- Housing of a 400 W servo motor: holds the wound stator, joins two end brackets and carries heat to the front one. 30,000 a year.
- Datum: front joint face and shaft axis. The rear joint face is 56 mm back.
- Each bracket has a centring bore of 68 mm, 3.6 mm deep; its first 1.2 mm is widened to 72.2 mm for a 1.5 mm O-ring, which seals against the body's joint face. Both bearings are aligned through these; the rotor gap is 0.45 mm.
- Stator core: 74.4 mm outside, 37 mm bore, from 14.7 to 44.7 mm back. Live parts reach 8 mm ahead of it and 9.8 mm behind.
- The front bearing hub, 42 mm across, reaches 8.4 mm in; the rear one, 35 mm across, reaches 6.5 mm in from the rear joint face.
- M4 tie screws pass at (±21, ±35); M6 mounting bolts with 12 mm washers sit at (±31.8, ±31.8) in front.
- A lead outlet stands on top, 50.8 mm back; its well is 14.9 x 5.2 mm. Three lead terminals and an earth strap rise into it.
- The earth strap also leaves the resin at the rear: its tapped tag stands free at (5.6, 23), 3.6 mm behind the rear joint face, and is screwed to the rear bracket.
- Section within 80 mm square, outlet excepted.
- Peak torque reaction 3.8 N m; about 40 W of heat; hosed with water.

Live windings, water and heat all ask for a body without voids, so BMC resin is moulded straight round the wound stator. It insulates and houses in one step.

A moulded face isn't true enough to line up two bearings across a 0.45 mm gap. The spigots are therefore turned after moulding, to 67.95 mm and 3.3 mm long, which leaves 0.3 mm at the bottom of each bracket bore.

Resin covers the front turns by about 1.1 mm at the thinnest place, behind the bearing hub, and the rear pins by 1.5 mm. The outside has 0.5° of draft and is widest at the rear, 79.8 mm. The corners are notched for the mounting bolts, and the notches open to 12.8 mm at the front for the washers.

The tie holes are 4.4 mm at mid-length and widen toward both ends, so core pins can be drawn each way. The thinnest resin round the core's outside, about 1.3 mm, lies beside them. On top, a pad with a low plinth locates the outlet with 0.15 mm of play.

The model, in build123d:

```python
"""Stator body, built along the shaft axis z with y up; z = 0 lies 8 mm ahead of the front joint face, and the rear is toward -z."""

from functools import cache
from math import acos, cos, degrees, radians, sin, sqrt, tan
from build123d import *

FLANGE_T = 8
BOLT_CIRCLE = 90
HALF, EDGE_R = 39.9, 1.5
NOTCH_R, NOTCH_SLOPE, WASHER_ROOM = 5.3, 25, 12.8  # at the flange the notches take ISO 7089 M6 washers
BODY_Z = -64
BODY_DRAFT = 0.5
TIE_X, TIE_Y = 21, 35
SPIGOT_D, SPIGOT_PLAY, SPIGOT_H, REGISTER_H = 68, 0.05, 3.3, 3.6
FRONT_HUB_D = 42
FRONT_HUB_Z = -16.4
TEETH, STACK, STACK_Z = 12, 30, -22.7
BORE_R, SHOE_X, YOKE_X, CORE_R = 18.5, 19.9, 32.8, 37.2
TOOTH_W = 5
SLOT_MOUTH = 3
PEG_D = 1.5
PEG_X = 35.2
PEG_Y = 3
LINING = 0.25
LAP = 1.5
SADDLE_R, CHEEK, INNER_CHEEK, OUTER_CHEEK, POST_W, POST_H = 0.8, 0.85, 4.7, 8, 2.8, 4.2
WIRE_D = 0.83
COIL_GAP = 0.6
PIN_D, PIN_L, PIN_X, PIN_Y, PIN_Z, WRAP_H = 1, 9, 34.7, 4.3, 0.8, 5.8
RING_T, RING_IN, RING_OUT, TAB_W, TAB_Y, HOLE_PLAY = 1.2, 20.2, 37, 11, 40, 0.3
TERMINAL_D, TERMINAL_R, TERMINAL_Y, TERMINAL_TOP, TERMINAL_LEG = 1, 1.1, 38.4, 46, 4.8
STRAP_T, STRAP_W, STRAP_EYE, EYE_Y, TAG_W, TAG_Y, COLLAR_H = 0.8, 2.8, 1.4, 44.4, 6.4, 27.8, 1
EARTH_X, EARTH_Y, EARTH_PIN_L = 5.6, 23, 14
OUTLET_Z = -58.8
LEAD_PITCH = 4
PAD_Y, PLATE_W, PLATE_L, PLATE_Y, PLATE_Z = 41, 23.4, 11.2, 42.2, -57.9
NECK_Y = 51.6
WELL_W, WELL_L = 15.1, 5.4
BOLT_XY = BOLT_CIRCLE / 2 / sqrt(2)
HALF_PITCH = 180 / TEETH
STACK_END_Z, MIDDLE_Z = STACK_Z - STACK, STACK_Z - STACK / 2
COIL_X0, COIL_X1, EYE_W, SADDLE = SHOE_X + LINING, YOKE_X - LINING, TOOTH_W + 2 * LINING, LAP + SADDLE_R
TOOTH_ANGLE = degrees(acos(EARTH_X / PEG_X))  # the first tooth lies under the earth strap
RING_Z = STACK_END_Z - OUTER_CHEEK
REGISTER_Z, STRAP_Z = BODY_Z - REGISTER_H, RING_Z - RING_T - STRAP_T / 2
SPIGOT_FIT = SPIGOT_D - SPIGOT_PLAY
UP, DOWN = (Align.CENTER, Align.CENTER, Align.MIN), (Align.CENTER, Align.CENTER, Align.MAX)
CUT = Mode.SUBTRACT


def polar(r, angle):
    return r * cos(radians(angle)), r * sin(radians(angle))


def half_width(x):
    """How far a coil may reach to each side of its tooth."""
    return x * tan(radians(HALF_PITCH)) - COIL_GAP / 2


def corners(x, y):
    return [(x, y), (-x, y), (-x, -y), (x, -y)]


BOLTS = corners(BOLT_XY, BOLT_XY)
TIES = corners(TIE_X, TIE_Y)
EARTH, EARTH_PIN = (EARTH_X, EARTH_Y), polar(PEG_X, TOOTH_ANGLE)
LEADS = [(k - 1.5) * LEAD_PITCH for k in range(4)]
BACK = Rot(180, 0, 0)
TOOTH_PLACES = [Rot(0, 0, TOOTH_ANGLE + 2 * k * HALF_PITCH) for k in range(TEETH)]
FRONT_CAPS, REAR_CAPS = ([t * end for t in TOOTH_PLACES] for end in (Pos(0, 0, STACK_Z), Pos(0, 0, STACK_END_Z) * BACK))
PIN_SEATS = [Pos(PIN_X, y, PIN_Z) for y in (PIN_Y, -PIN_Y)]
PIN_PLACES = [cap * seat for cap in REAR_CAPS for seat in PIN_SEATS]
TERMINAL_PLACES = [Pos(x, TERMINAL_Y, OUTLET_Z + TERMINAL_R) for x in LEADS[:3]]
RING_PLACE, EARTH_PIN_PLACE = Pos(0, 0, RING_Z - RING_T), Pos(*EARTH_PIN, STRAP_Z - STRAP_T)
STANDING = Pos(0, 0, OUTLET_Z) * Rot(-90, 0, 0)  # the outlet's pieces are built upright
STRAP_PATH = [(EARTH_Y - TAG_W / 2, REGISTER_Z + STRAP_T / 2), (TAG_Y, REGISTER_Z + STRAP_T / 2), (TAG_Y, STRAP_Z), (TERMINAL_Y, STRAP_Z), (TERMINAL_Y, OUTLET_Z), (TERMINAL_TOP, OUTLET_Z)]


def turned(*points):
    """A solid of revolution through (diameter, z) points; a third number rounds that corner."""
    with BuildPart() as solid:
        with BuildSketch(Plane.XZ) as section:
            Polygon(*[(d / 2, z) for d, z, *_ in points], align=None)
            for d, z, radius in (point for point in points if len(point) == 3):
                fillet(section.vertices().sort_by_distance((d / 2, z, 0))[0], radius)
        revolve(axis=Axis.Z)
    return solid.part


def raised(sketch, z0, z1, draft=0):
    """The sketch drawn from z0 to z1, narrowing by the draft."""
    with BuildPart() as solid:
        for face in sketch.faces():
            extrude(Pos(0, 0, z0) * (face if face.normal_at().Z * (z1 - z0) > 0 else -face), abs(z1 - z0), taper=draft)
    return solid.part


def rods(places, d, z0, z1, d1=None):
    """Upright pins or holes at (x, y) places."""
    return [Pos(*xy) * turned((0, z0), (d, z0), (d1 or d, z1), (0, z1)) for xy in places]


def folded(path, t):
    """The section of a strip that is bent along the path at a radius of its thickness."""
    with BuildLine() as middle:
        FilletPolyline(*path, radius=1.5 * t)
    with BuildSketch() as section:
        trace(middle.line, t)
    return section.sketch


def outline(inset=0):
    """The housing's section: a square, notched round the mounting bolts."""
    arm, slope = BOLT_XY - NOTCH_R, radians(NOTCH_SLOPE)
    ramp = lambda x: BOLT_XY - (NOTCH_R + inset) / cos(slope) + (BOLT_XY - x) * tan(slope)
    with BuildSketch() as section:
        Polygon((0, 0), (HALF - inset, 0), (HALF - inset, ramp(HALF - inset)), (arm - inset, ramp(arm - inset)), (arm - inset, HALF - inset), (0, HALF - inset), align=None)
        fillet(section.vertices().sort_by_distance((arm, arm, 0))[0], NOTCH_R + inset)
        fillet([section.vertices().sort_by_distance(p)[0] for p in ((HALF, arm, 0), (arm, HALF, 0))], EDGE_R)
        mirror(about=Plane.YZ)
        mirror(about=Plane.XZ)
    return section.sketch


@cache
def make_stator_body():
    front_z, rear_z, lean = SPIGOT_H - FLANGE_T, BODY_Z - SPIGOT_H, 2 * tan(radians(BODY_DRAFT))
    middle_z, floor_z, bore, mouth = (BODY_Z - FLANGE_T) / 2, STACK_Z + OUTER_CHEEK + 1.5, 2 * BORE_R, SPIGOT_D - 8
    with BuildPart() as body:
        add(raised(outline(), BODY_Z, -FLANGE_T, BODY_DRAFT))
        add(rods(BOLTS, 2 * NOTCH_R - 0.2, BODY_Z, -FLANGE_T, WASHER_ROOM), mode=CUT)
        with Locations((0, PAD_Y - 2, BODY_Z)):
            Box(PLATE_W, 4, PLATE_Z + PLATE_L / 2 - BODY_Z, align=UP)
        add(STANDING * well(PLATE_Y, 0.15))  # this plinth locates the outlet
        # spigots, bore and the rooms for both bearing hubs
        add(turned((0, front_z), (SPIGOT_FIT - 0.8, front_z), (SPIGOT_FIT, front_z - 0.4), (SPIGOT_FIT, rear_z + 0.4), (SPIGOT_FIT - 0.8, rear_z), (0, rear_z)))
        add(turned((0, front_z), (mouth + 0.6, front_z), (mouth, floor_z + 1), (mouth - 2, floor_z), (FRONT_HUB_D + 0.6, floor_z), (FRONT_HUB_D, FRONT_HUB_Z - 0.3),
                   (bore + 0.8, FRONT_HUB_Z - 0.3), (bore + 0.1, STACK_END_Z), (bore + 0.5, BODY_Z - 0.5), (mouth, BODY_Z - 0.5), (mouth + 0.2, rear_z), (0, rear_z)), mode=CUT)
        for end in (-FLANGE_T, BODY_Z):
            add(rods(TIES, 4.4, middle_z, end, 4.4 + 1.1 * lean * abs(end - middle_z)), mode=CUT)
        add(wound_stator(), mode=CUT)
    return body.part


@cache
def make_front_insulator():
    """Caps one end of a tooth, which lies below z = 0; two pegs locate it, and the coil holds it."""
    with BuildPart() as cap:
        with Locations(((SHOE_X + YOKE_X) / 2, 0)):
            Box(YOKE_X - SHOE_X, TOOTH_W, SADDLE, align=UP)
        fillet(cap.edges().filter_by(Axis.X).group_by(Axis.Z)[-1], SADDLE_R)
        with BuildSketch():  # the inner cheek shuts off on the stator mould's mandrel
            with Locations((SHOE_X, 0)):
                Trapezoid(2 * half_width(SHOE_X) - 1, 2.5, 60, rotation=90, align=(Align.CENTER, Align.MIN))
            Circle(BORE_R + 0.4, mode=CUT)
        extrude(amount=INNER_CHEEK)
        with Locations((YOKE_X + CHEEK / 2, 0)):
            Box(CHEEK, 2 * half_width(YOKE_X) - 1, OUTER_CHEEK, align=UP)
        with Locations((PIN_X, 0)), GridLocations(0, 2 * PIN_Y, 1, 2):
            Box(POST_W, POST_W, POST_H, align=UP)
            with Locations((0, 0, POST_H)):
                Box(2 * POST_W, POST_W, OUTER_CHEEK, align=UP, mode=CUT)
        with Locations((PIN_X, 0)), GridLocations(0, 2 * PEG_Y, 1, 2):
            Box(POST_W, 2, 1, align=UP)
            with Locations((PEG_X - PIN_X, 0)):
                Cylinder(PEG_D / 2 - 0.02, 2.5, align=DOWN)
    return cap.part


@cache
def make_coil(solid=False):
    build, eye_l = half_width(COIL_X1) - EYE_W / 2, STACK + 2 * SADDLE
    back = Plane((COIL_X1, 0, MIDDLE_Z), x_dir=(0, 1, 0), z_dir=(-1, 0, 0))
    with BuildPart() as coil:
        with BuildSketch(back):
            RectangleRounded(EYE_W + 2 * build, eye_l + 2 * build, SADDLE_R + build)
        extrude(amount=COIL_X1 - COIL_X0, taper=HALF_PITCH)
        if not solid:
            with BuildSketch(back):
                RectangleRounded(EYE_W, eye_l, SADDLE_R)
            extrude(amount=COIL_X1 - COIL_X0, mode=CUT)
            # start and finish run out to the pins and wrap round them, clear of the plastic
            with Locations(*[(PIN_X, y, STACK_END_Z - WRAP_H) for y in (-PIN_Y, PIN_Y)]):
                Cylinder(WIRE_D / 2, PIN_X - COIL_X1 + 0.5, rotation=(0, 90, 0), align=DOWN)
                Cylinder(PIN_D / 2 + WIRE_D, 1.6)
                Cylinder(PIN_D / 2, 2, mode=CUT)
    return coil.part


def make_coil_pin():
    with BuildPart() as pin:
        Cylinder(PIN_D / 2, PIN_L, align=UP)
    return pin.part


@cache
def make_connection_board(solid=False):
    with BuildPart() as board:
        with BuildSketch():
            Circle(RING_OUT)
            with Locations((LEADS[1], TAB_Y - 4)):
                RectangleRounded(TAB_W, 8, 1)
            Circle(RING_IN, mode=CUT)
        extrude(amount=RING_T)
        if not solid:
            for places, d in ((PIN_PLACES, PIN_D), (TERMINAL_PLACES, TERMINAL_D), ([EARTH_PIN_PLACE], PEG_D)):
                add(rods([tuple(p.position)[:2] for p in places], d + HOLE_PLAY, 0, RING_T), mode=CUT)
    return board.part


@cache
def make_lead_terminal():
    """The leg stands in the connection board; the lead is wrapped through the hook."""
    r, high = TERMINAL_R, TERMINAL_TOP - TERMINAL_Y - TERMINAL_R - TERMINAL_D / 2
    with BuildPart() as terminal:
        with BuildLine():
            FilletPolyline((0, 0, -TERMINAL_LEG), (0, 0, 0), (0, high, 0), radius=r)
            ThreePointArc((0, high, 0), (0, high + r, -r), (0, high, -2 * r))
            Line((0, high, -2 * r), (0, high - 1, -2 * r))
        with BuildSketch(Plane.XY.offset(-TERMINAL_LEG)):
            Circle(TERMINAL_D / 2)
        sweep()
    return terminal.part


@cache
def make_earth_strap(solid=False):
    """One piece from the earth lead's eye, over the core's pin, to a tapped tag that stands free of the resin and gives as it is screwed to the rear bracket."""
    with BuildPart() as strap:
        extrude(Plane.YZ.offset(EARTH_X) * folded(STRAP_PATH, STRAP_T), amount=STRAP_W / 2, both=True)
        with BuildSketch(Plane.XY.offset(REGISTER_Z)):
            with Locations(EARTH):
                RectangleRounded(TAG_W, TAG_W, 1.2)
        extrude(amount=STRAP_T)
        add(rods([EARTH], 3 + STRAP_T, REGISTER_Z, REGISTER_Z + STRAP_T + COLLAR_H))
        if not solid:
            for place, d in ((EARTH, 3), (EARTH_PIN, PEG_D), ((EARTH_X, EYE_Y), STRAP_EYE)):
                add(rods([place], d, REGISTER_Z, OUTLET_Z + STRAP_T), mode=CUT)
    return strap.part


@cache
def wound_stator():
    """All that stands in the stator mould."""
    # the resin fills the slots' mouths, but no hairline gaps
    joint = TOOTH_ANGLE - HALF_PITCH
    with BuildPart() as ring:
        add(turned((2 * BORE_R, STACK_Z), (2 * CORE_R, STACK_Z), (2 * CORE_R, STACK_END_Z), (2 * BORE_R, STACK_END_Z)))
        add(turned((2 * BORE_R, STACK_Z + INNER_CHEEK), (2 * SHOE_X, STACK_Z + INNER_CHEEK), (2 * SHOE_X, STACK_END_Z - INNER_CHEEK), (2 * BORE_R, STACK_END_Z - INNER_CHEEK)))
        with Locations((0, 0, MIDDLE_Z)), PolarLocations(SHOE_X, TEETH, joint):
            Box(4, SLOT_MOUTH - 0.2, STACK + 2 * INNER_CHEEK, mode=CUT)
        with BuildSketch(Plane.XY.offset(MIDDLE_Z)):  # the liners, and crevices between the coils
            RegularPolygon(YOKE_X, TEETH, major_radius=False, rotation=joint)
            RegularPolygon(SHOE_X, TEETH, major_radius=False, rotation=joint, mode=CUT)
        extrude(amount=STACK / 2 + INNER_CHEEK, both=True)
        for z, way, depth in ((STACK_END_Z, -1, 5), (STACK_Z, 1, 1)):  # wedges under the connection board and beside the outer cheeks
            with BuildSketch(Plane.XY.offset(z)):
                RegularPolygon(YOKE_X, TEETH, major_radius=False, rotation=joint)
                RegularPolygon(YOKE_X - depth, TEETH, major_radius=False, rotation=joint, mode=CUT)
            extrude(amount=way * OUTER_CHEEK)
        with Locations(*PIN_PLACES), Locations((YOKE_X - PIN_X, 0, POST_H - PIN_Z)):  # round the wrapped pins
            Box(PIN_X + POST_W / 2 - YOKE_X, POST_W, OUTER_CHEEK - POST_H, align=(Align.MIN, Align.CENTER, Align.MIN))
        with Locations((EARTH_X, TAG_Y + STRAP_T / 2, STRAP_Z)):  # between the strap's bend and the board
            Box(STRAP_W, 2 * STRAP_T, STRAP_T)
        with Locations(EARTH_PIN_PLACE):
            Cylinder(PEG_D / 2, EARTH_PIN_L, align=UP)
    sets = [(FRONT_CAPS + REAR_CAPS, make_front_insulator()), (TOOTH_PLACES, make_coil(True)), (PIN_PLACES, make_coil_pin()), ([RING_PLACE], make_connection_board(True)),
            (TERMINAL_PLACES, make_lead_terminal()), ([Pos()], make_earth_strap(True))]
    return ring.part + [place * piece for places, piece in sets for place in places]


def well(top=NECK_Y, play=0):
    """The room in the outlet's neck, open to the stator."""
    with BuildPart() as room:
        with BuildSketch(Plane.XY.offset(NECK_Y)):
            RectangleRounded(WELL_W - play, WELL_L - play, 0.5)
        extrude(amount=PAD_Y - NECK_Y, taper=BODY_DRAFT)
        split(bisect_by=Plane.XY.offset(top), keep=Keep.BOTTOM)
    return room.part


result = make_stator_body()
```
